This is the sliding jaw of a power chuck: 1500 a year, greased, among chips. Depths run from the chuck's face, radii from its axis.

The guideway is 38 mm wide to depth 12, 51 mm from 12 to 24 and 29 mm to 32.3; a 20 mm wide pocket below ends at radius 65. Open, the jaw must stay within radius 90; it moves 3.5 mm inward.

A 100 mm round wedge pulls it through a T-slot: floor at radius 31 at depth 20, running outward 3.5 in 16 rearward, 7.8 mm high over 23 mm, with a 14.4 mm mouth. The wedge travels 16 mm.

Top jaws need a 1.5 mm x 60° serration, pitch line 4 mm proud, and T-nuts 12 mm wide with a 17.5 x 7.5 mm foot. A cover overhangs at depth 4 to radius 33.8, and its tube, of radius 28.4, runs rearward inside the jaws. Open, a ring behind the wedge leaves the hook room to depth 54.5. Ticks on the face beside the guideway, at radius 62, 60.25 and 58.5, show the stroke.

Grip is 19 kN outward, 18 mm in front of the face; the wedge pulls with 24 kN up to 45 mm behind it.

Grip and wedge pull act up to 63 mm apart, so the jaw wants to tilt. Friction on the ribs, around depth 18, makes up the 5 kN between the two, so I take moments there: the grip's lever is 36 mm and the wedge's 27 mm. With guide contacts about 36 mm apart, each takes up to (19·36 + 24·27)/36 ≈ 37 kN. Two ribs, 50 mm over both, carry that. They are 12 mm thick, but 7.7 mm where the wedge needs room.

I mill the jaw from 16MnCr5 flat bar, carburise it, and grind the serration and every sliding face. The 38 mm flanks have 0.04 mm of play and do all the side guiding.

The rib root that takes the tilting load has a 2.5 mm radius. The ribs' outer ends ease away by 0.35° in front and 0.2° behind, so they don't dig in.

The hook's head is 22 mm wide on a 14 mm neck, with loaded roots drilled 5 mm round. A gusset braces it and meets the pocket's end if the wedge fails.

The T-nut slot is 12 mm wide with a 19 x 8 mm foot. A nipple in the outer end feeds closed grooves in the ribs and hook.

The model, in FreeCAD:

```python
"""Master jaw, drawn open, where it sits in the chuck.

x is the radius from the chuck's axis and z = 0 its face; z points forward, so depths are negative.
"""

import math
import FreeCAD as App
import Part
from FreeCAD import Vector

WEDGE_STROKE = 16
JAW_STROKE = 3.5
SLOPE = JAW_STROKE / WEDGE_STROKE
PLAY = 0.04  # ground sliding fits
GAP = 0.3  # between faces that must not touch
EDGE = 0.5  # lead-in chamfers
CAVITY_Z = -20
GUIDE_W = 38
RIB_W, RIB_FRONT, RIB_REAR = 50, -12, -24  # width over both ribs, and the front and rear of the guideway's grooves that they run in
HEEL_W, HEEL_Z = 28, -32
INDEX_X = 62  # the jaw's index mark, open
TICK_DEEP = 0.15
COVER_SEAT = -4
STEP_X, SERRATED_L = 37.5, 47.5
JAW_IN, JAW_OUT = 32.5, STEP_X + SERRATED_L
LEDGE_Z = COVER_SEAT - GAP
END_BEVEL = 20
TOOTH_PITCH, TOOTH_ANGLE, TOOTH_LINE = 1.5, 60, 4  # serration 1.5 x 60 degrees for standard top jaws
JAW_TOP, TOOTH_ROUND = TOOTH_LINE + 0.4, 0.1  # the flanks are ground after hardening
TOOTH_ROOT = TOOTH_LINE - TOOTH_PITCH / 4 / math.tan(math.radians(TOOTH_ANGLE / 2))
TOOTH_COUNT = 33  # the gaps run out through both ends, so that a longer top jaw seats on its flanks
TOOTH_GAPS = [(STEP_X + JAW_OUT) / 2 + (k - (TOOTH_COUNT - 1) / 2) * TOOTH_PITCH for k in range(TOOTH_COUNT)]
SLOT_W = 12  # 12 H7, for T-nuts with a round-ended foot of 17.5 x 7.5
FOOT_W, FOOT_TOP, FOOT_FLOOR = 19, -4, -12  # the T-slot cutter leaves square floor corners
FOOT_END = 38
RIB_CHAMFER = 0.5
RIB_TAPER_L, RIB_TAPER_W = 10, 5  # takes the tilting load off the tip of each rib's inner end
FRONT_EASE_X, FRONT_EASE_ANGLE = 70, 0.35  # from here each rib's front falls away, so that its end doesn't dig in when a bore is gripped
REAR_EASE_X, REAR_EASE_ANGLE = 76, 0.2  # its rear likewise, for an outside grip
RIB_ROOT_D, RIB_ROOT_DEEP, RIB_ROOT_ANGLE, RIB_ROOT_END = 5, 2.3, 45, 58  # rounds each rib's root where the tilting load bears
SMALL_ROOT_D, SMALL_ROOT_DEEP = 3, 1.1  # rounds the rest of that root and the rear one, and lets the wheel run out
ROOT_SINK = 0.1  # of a round root, under the ground face that runs out in it
NIPPLE_Z, NIPPLE_ROOM_D, NIPPLE_SEAT = -21, 15, 73.5
NIPPLE_THREAD = 6
NIPPLE_TAPPED = 8
GREASE_BORE, GREASE_END, CROSS_BORE, OUTLET = 5, 53, 2.5, 1.5
GROOVE_D, GROOVE_DEEP = 2, 0.5
RIB_FEED_X = 61
FRONT_GROOVE_Y, FRONT_GROOVE_X = 22, (45, FRONT_EASE_X)
REAR_GROOVE_Y, REAR_GROOVE_X, REAR_GROOVE_D = 19, (57, 77), 6
STOPPER_THREAD = 3
STOPPER_TAPPED = 4
HOOK_FEED_AT, HOOK_OUTLET_Y = 22, 9  # down the slot, where the wedge covers the hook over the whole stroke
SLOT_FLOOR = 31  # from the axis, at the wedge's front face
HEAD_W, HEAD_T, NECK_W = 22, 7.8, 14
HOOK_Z, HOOK_LEAD = -54, 1
HEAD_RAMP = 2.5  # eases the load off the front of the head
HOOK_ROOT_D = 5  # drilled along the loaded roots of the hook, to round them
LIP_ROOM, LIP_END = 11, 5.5  # milled into each side of the jaw for the wedge's lips
GUSSET_FOOT, GUSSET_FILLET = 57, 10
NECK_FILLET = 1.5  # where the neck's sides meet the slide, the heel and the front of the head
X, Y = Vector(1, 0, 0), Vector(0, 1, 0)
SLOT_PLANE = App.Placement(Vector(SLOT_FLOOR, 0, CAVITY_Z),
                           App.Rotation(Vector(SLOPE, 0, -1), Y, Vector(1, 0, SLOPE), "ZXY"))


def incline(z, lift=0):
    """Distance from the axis, at height z, of the face that lies lift above the wedge slot's floor."""
    return SLOT_FLOOR + SLOPE * (CAVITY_Z - z) + lift * math.hypot(1, SLOPE)


FLANK = (GUIDE_W - PLAY) / 2
RIB_FACE, RIB_BACK = RIB_FRONT - PLAY / 2, RIB_REAR + PLAY / 2
HEAD_INNER, HEAD_OUTER = PLAY / 2, HEAD_T - PLAY / 2
HEAD_FRONT = CAVITY_Z + GAP - LIP_END
RIB_ROOT = (FLANK - RIB_ROOT_DEEP + RIB_ROOT_D / 2, RIB_FACE - ROOT_SINK + RIB_ROOT_D / 2)
ROOT_OUT, ROOT_OFF = SMALL_ROOT_D / 2 - SMALL_ROOT_DEEP, SMALL_ROOT_D / 2 - ROOT_SINK  # a small root's centre, from its wall and its face
OUTER_ROOT = (FLANK + ROOT_OUT, RIB_FACE + ROOT_OFF)
HEEL_ROOT = (HEEL_W / 2 + ROOT_OUT, RIB_BACK - ROOT_OFF)
EASES = [(FRONT_EASE_X, OUTER_ROOT[0], RIB_FACE, -FRONT_EASE_ANGLE), (REAR_EASE_X, HEEL_ROOT[0], RIB_BACK, REAR_EASE_ANGLE)]  # x, y, z, slope


def on_slot(s, y, lift):
    return SLOT_PLANE.multVec(Vector(s, y, lift))


def roots(d, y, lift, z_from, z_to):
    return [(d, *(Vector(incline(z, lift), side, z) for z in (z_from, z_to))) for side in (y, -y)]


HOOK_ROOTS = roots(HOOK_ROOT_D, NECK_W / 2, HEAD_T + HOOK_ROOT_D / 2 - ROOT_SINK, HOOK_Z, HEAD_FRONT + LIP_END / 2)
RIB_FEEDS = [(OUTLET, Vector(RIB_FEED_X, way * FRONT_GROOVE_Y, RIB_FACE), Vector(RIB_FEED_X, way * REAR_GROOVE_Y, RIB_BACK)) for way in (1, -1)]
HOOK_FEED = (CROSS_BORE, on_slot(HOOK_FEED_AT, 0, HEAD_INNER), Vector(GREASE_END + GREASE_BORE / 2, 0, NIPPLE_Z))


def drilled(holes):
    """What the drills take out along slanted holes."""
    drills = []
    for d, mouth, end in holes:
        way = end - mouth
        length = way.Length + d / 2
        start = end - way * (length / way.Length)
        shank = Part.makeCylinder(d / 2, length, start, way)
        tip = Part.makeCone(d / 2, 0, 0.3 * d, end, way)
        drills.append(shank.fuse(tip).removeSplitter())
    return drills


def prism(points, way):
    """The polygon through these points, extruded by the vector way."""
    return Part.Face(Part.makePolygon(points + points[:1])).extrude(way)


def across(outline, y_from, y_to):
    """A prism across the jaw, from its outline in x and z."""
    return prism([Vector(x, y_from, z) for x, z in outline], Vector(0, y_to - y_from, 0))


def slot(length, d):
    """A flat slot along x, with length between the centres of its round ends."""
    a, r = length / 2, d / 2
    outline = [
        Part.LineSegment(Vector(-a, -r, 0), Vector(a, -r, 0)),
        Part.Arc(Vector(a, -r, 0), Vector(a + r, 0, 0), Vector(a, r, 0)),
        Part.LineSegment(Vector(a, r, 0), Vector(-a, r, 0)),
        Part.Arc(Vector(-a, r, 0), Vector(-a - r, 0, 0), Vector(-a, -r, 0)),
    ]
    return Part.Face(Part.Wire([e.toShape() for e in outline]))


def ball_groove(length, d=GROOVE_D, deep=GROOVE_DEEP):
    """A round groove with closed ends, along x in a face that looks up from z = 0."""
    a, r = length / 2, d / 2
    c = r * math.sqrt(0.5)
    outline = [
        Part.Arc(Vector(-a - r, 0, 0), Vector(-a - c, -c, 0), Vector(-a, -r, 0)),
        Part.LineSegment(Vector(-a, -r, 0), Vector(a, -r, 0)),
        Part.Arc(Vector(a, -r, 0), Vector(a + c, -c, 0), Vector(a + r, 0, 0)),
        Part.LineSegment(Vector(a + r, 0, 0), Vector(-a - r, 0, 0)),
    ]
    bottom = Part.Face(Part.Wire([e.toShape() for e in outline])).revolve(Vector(0, 0, 0), X, 180)
    groove = bottom.fuse(slot(length, d).extrude(Vector(0, 0, d))).removeSplitter()
    return groove.translated(Vector(0, 0, d / 2 - deep))


def hook_lead(lift, way):
    """The two ends of the chamfer that leads a face of the hook into the wedge; way points into the metal."""
    return (incline(HOOK_Z, lift) + way * HOOK_LEAD, HOOK_Z), (incline(HOOK_Z + HOOK_LEAD, lift), HOOK_Z + HOOK_LEAD)


def head_ramp():
    """The two ends of the ramp at the front of the head's loaded faces."""
    return (incline(HEAD_FRONT - HEAD_RAMP, HEAD_OUTER), HEAD_FRONT - HEAD_RAMP), (incline(HEAD_FRONT, HEAD_OUTER - HEAD_RAMP / 2), HEAD_FRONT)


def jaw_end(y):
    """The jaw's outer end: flat in the middle, bevelled to follow the rim."""
    return JAW_OUT - max(abs(y) - HEEL_W / 2, 0) * math.tan(math.radians(END_BEVEL))


def both_sides(half):
    """A closed outline from its right half."""
    return half + [(-y, z) for y, z in reversed(half)]


def mirrored(shape):
    """The same on the other side of the jaw."""
    return shape.mirror(Vector(0, 0, 0), Y)


rib, heel = RIB_W / 2, HEEL_W / 2
holes = drilled([*HOOK_ROOTS, *RIB_FEEDS, HOOK_FEED])
front_groove = ball_groove(FRONT_GROOVE_X[1] - FRONT_GROOVE_X[0])
rear_groove = ball_groove(REAR_GROOVE_X[1] - REAR_GROOVE_X[0], REAR_GROOVE_D)
hook_groove = ball_groove(2 * HOOK_OUTLET_Y)
rib_root = ball_groove(RIB_ROOT_END, RIB_ROOT_D, RIB_ROOT_D / 2)
outer_root = ball_groove(JAW_OUT - RIB_ROOT_END, SMALL_ROOT_D, SMALL_ROOT_D / 2)

# Room for a lip of the wedge, with round corners at the neck
side, middle, wall = NECK_W / 2, HEAD_FRONT + LIP_END / 2, HEAD_OUTER + LIP_ROOM
behind = HOOK_Z - LIP_END
lip_end = incline(CAVITY_Z, wall)
lip = slot(lip_end - JAW_IN, LIP_END).rotated(Vector(0, 0, 0), X, 90)
lip = lip.translated(Vector((JAW_IN + lip_end) / 2, side, middle)).extrude(Vector(0, rib, 0))
lip_room = lip.fuse(across(
    [*reversed(head_ramp()), (incline(behind, HEAD_OUTER), behind), (JAW_OUT, behind), (JAW_OUT, HEEL_Z),
     (incline(HEEL_Z, wall), HEEL_Z), (incline(middle, wall), middle)], side, side + rib)).removeSplitter()
lip_room = lip_room.makeFillet(NECK_FILLET, [e for e in lip_room.Edges if abs(e.CenterOfMass.y - side) < 0.001])
# The place of the head, and the strip along its loaded face whose root is drilled
head_place = across([(JAW_IN, HEAD_FRONT), (JAW_IN, HOOK_Z), (incline(HOOK_Z, HEAD_OUTER), HOOK_Z), *head_ramp()],
                    side, side + rib)
strip = across([*[(incline(z, HEAD_OUTER), z) for z in (HEAD_FRONT, HOOK_Z)],
                *[(incline(z, HEAD_OUTER + HOOK_ROOT_D), z) for z in (HOOK_Z, HEAD_FRONT)]], side, side + rib)
lip_room = lip_room.fuse(head_place).fuse(strip).removeSplitter()

# Cross-shaped slide, with round roots at the rear and the front of each rib
section = both_sides([
    (FLANK - EDGE, JAW_TOP), (FLANK, JAW_TOP - EDGE), (FLANK, RIB_FACE),
    (rib - RIB_CHAMFER, RIB_FACE), (rib, RIB_FACE - RIB_CHAMFER),
    (rib, RIB_BACK + RIB_CHAMFER), (rib - RIB_CHAMFER, RIB_BACK),
    (heel, RIB_BACK), (heel, HEEL_Z)])
jaw = prism([Vector(JAW_IN, y, z) for y, z in section], Vector(JAW_OUT - JAW_IN, 0, 0))
for y, z in both_sides([HEEL_ROOT]):
    jaw = jaw.cut(Part.makeCylinder(SMALL_ROOT_D / 2, JAW_OUT - JAW_IN, Vector(JAW_IN, y, z), X))
for root, x, (y, z) in ((rib_root, RIB_ROOT_END / 2, RIB_ROOT), (outer_root, (RIB_ROOT_END + JAW_OUT) / 2, OUTER_ROOT)):
    for way in (1, -1):
        turned = root.rotated(Vector(0, 0, 0), X, -way * RIB_ROOT_ANGLE)
        jaw = jaw.cut(turned.translated(Vector(x, way * y, z)))

# Eased outer ends of the ribs
for x, y, z, slope in EASES:
    eased = across([(x, z), (JAW_OUT, z + (JAW_OUT - x) * math.tan(math.radians(slope))), (JAW_OUT, z)], y, rib)
    jaw = jaw.cut(eased).cut(mirrored(eased))

# Neck and gusset of the hook
neck_half = NECK_W / 2 + NECK_FILLET
neck = across([(JAW_IN, HEEL_Z + 1), (JAW_IN, HOOK_Z), (incline(HOOK_Z, HEAD_OUTER), HOOK_Z),
               (GUSSET_FOOT, HEEL_Z), (NIPPLE_SEAT, HEEL_Z), (NIPPLE_SEAT, HEEL_Z + 1)], -neck_half, neck_half)
gusset_foot = Vector(GUSSET_FOOT, 0, HEEL_Z)
neck = neck.makeFillet(GUSSET_FILLET, [e for e in neck.Edges if (e.CenterOfMass - gusset_foot).Length < 0.001])
jaw = jaw.fuse(neck).removeSplitter()

# Room for the wedge's lips, and the hook's head under them
jaw = jaw.cut(lip_room).cut(mirrored(lip_room)).removeSplitter()
head = across([(JAW_IN, HEAD_FRONT), (JAW_IN, HOOK_Z), *hook_lead(HEAD_OUTER, -1), *head_ramp()], -HEAD_W / 2, HEAD_W / 2)
jaw = jaw.fuse(head).removeSplitter()

# Inner face, which the wedge pushes on to open, and its lead-in
inner = incline(CAVITY_Z, HEAD_INNER)
jaw = jaw.cut(across([(inner, CAVITY_Z), (inner, HOOK_Z), *hook_lead(HEAD_INNER, 1)], -rib, rib))

# Bevels of the outer end, and tapers of the ribs' inner ends
for corner in ([(JAW_OUT, heel), (JAW_OUT, rib), (jaw_end(rib), rib)],
               [(JAW_IN, rib - RIB_TAPER_W), (JAW_IN + RIB_TAPER_L, rib), (JAW_IN, rib)]):
    bevel = prism([Vector(x, y, HEEL_Z) for x, y in corner], Vector(0, 0, JAW_TOP - HEEL_Z))
    jaw = jaw.cut(bevel).cut(mirrored(bevel))

# Ledge under the cover, and the T-slot
jaw = jaw.cut(Part.makeBox(STEP_X, GUIDE_W, JAW_TOP - LEDGE_Z, Vector(0, -GUIDE_W / 2, LEDGE_Z)))
jaw = jaw.cut(Part.makeBox(JAW_OUT, SLOT_W, JAW_TOP - LEDGE_Z, Vector(0, -SLOT_W / 2, LEDGE_Z)))
foot = slot(2 * (JAW_OUT - FOOT_END) - FOOT_W, FOOT_W).extrude(Vector(0, 0, FOOT_TOP - FOOT_FLOOR))
jaw = jaw.cut(foot.translated(Vector(JAW_OUT, 0, FOOT_FLOOR)))

# Serration
flank_angle = math.radians(TOOTH_ANGLE / 2)
half = (JAW_TOP - TOOTH_ROOT) * math.tan(flank_angle)
round_x = TOOTH_ROUND * math.cos(flank_angle)
round_z = TOOTH_ROOT + round_x / math.tan(flank_angle)
top_left, top_right = Vector(-half, -rib, JAW_TOP), Vector(half, -rib, JAW_TOP)
low_left, low_right = Vector(-round_x, -rib, round_z), Vector(round_x, -rib, round_z)
bottom = Vector(0, -rib, TOOTH_ROOT + TOOTH_ROUND / math.sin(flank_angle) - TOOTH_ROUND)
gap_outline = [
    Part.LineSegment(top_left, low_left),
    Part.Arc(low_left, bottom, low_right),
    Part.LineSegment(low_right, top_right),
    Part.LineSegment(top_right, top_left),
]
tooth_gap = Part.Face(Part.Wire([e.toShape() for e in gap_outline])).extrude(Vector(0, RIB_W, 0))
jaw = jaw.cut([tooth_gap.translated(Vector(x, 0, 0)) for x in TOOTH_GAPS])

# Index mark for the stroke ticks
tick = 2 * TICK_DEEP
jaw = jaw.cut(prism([Vector(INDEX_X + x, FLANK + y, JAW_TOP) for x, y in ((tick, 0), (0, tick), (-tick, 0), (0, -tick))],
                    Vector(0, 0, -JAW_TOP)))

# Nipple seat and main grease way
sunk = JAW_OUT - NIPPLE_SEAT
sink_r = NIPPLE_ROOM_D / 2 + EDGE
for tool in (
    Part.makeCylinder(NIPPLE_ROOM_D / 2, sunk, Vector(NIPPLE_SEAT, 0, NIPPLE_Z), X),
    Part.makeCylinder(NIPPLE_THREAD / 2, sunk + NIPPLE_TAPPED, Vector(NIPPLE_SEAT - NIPPLE_TAPPED, 0, NIPPLE_Z), X),
    Part.makeCone(0, sink_r, sink_r, Vector(JAW_OUT - sink_r, 0, NIPPLE_Z), X),
    Part.makeCylinder(GREASE_BORE / 2, JAW_OUT - GREASE_END, Vector(GREASE_END, 0, NIPPLE_Z), X),
):
    jaw = jaw.cut(tool)

# Cross bore, and the grooves that it feeds in the front and back of both ribs
jaw = jaw.cut(Part.makeCylinder(CROSS_BORE / 2, RIB_W, Vector(RIB_FEED_X, -rib, NIPPLE_Z), Y))
for way in (1, -1):
    jaw = jaw.cut(Part.makeCylinder(STOPPER_THREAD / 2, STOPPER_TAPPED, Vector(RIB_FEED_X, way * rib, NIPPLE_Z), Vector(0, -way, 0)))
    jaw = jaw.cut(front_groove.translated(Vector(sum(FRONT_GROOVE_X) / 2, way * FRONT_GROOVE_Y, RIB_FACE)))
    turned = rear_groove.rotated(Vector(0, 0, 0), X, 180)
    jaw = jaw.cut(turned.translated(Vector(sum(REAR_GROOVE_X) / 2, way * REAR_GROOVE_Y, RIB_BACK)))
jaw = jaw.removeSplitter()

# Groove across the hook's inner face, and its outlets through the head to both loaded faces
hook_face = App.Placement(HOOK_FEED[1], App.Rotation(Y, Vector(SLOPE, 0, -1), Vector(-1, 0, -SLOPE), "ZXY"))
jaw = jaw.cut(hook_groove.transformed(hook_face.toMatrix())).removeSplitter()
for y in (HOOK_OUTLET_Y, -HOOK_OUTLET_Y):
    outlet = Part.makeCylinder(OUTLET / 2, HEAD_T + GROOVE_D, Vector(y, 0, -HEAD_T))
    jaw = jaw.cut(outlet.transformed(hook_face.toMatrix()))
jaw = jaw.removeSplitter().cut(holes)

result = jaw.removeSplitter()
Part.show(result)
```
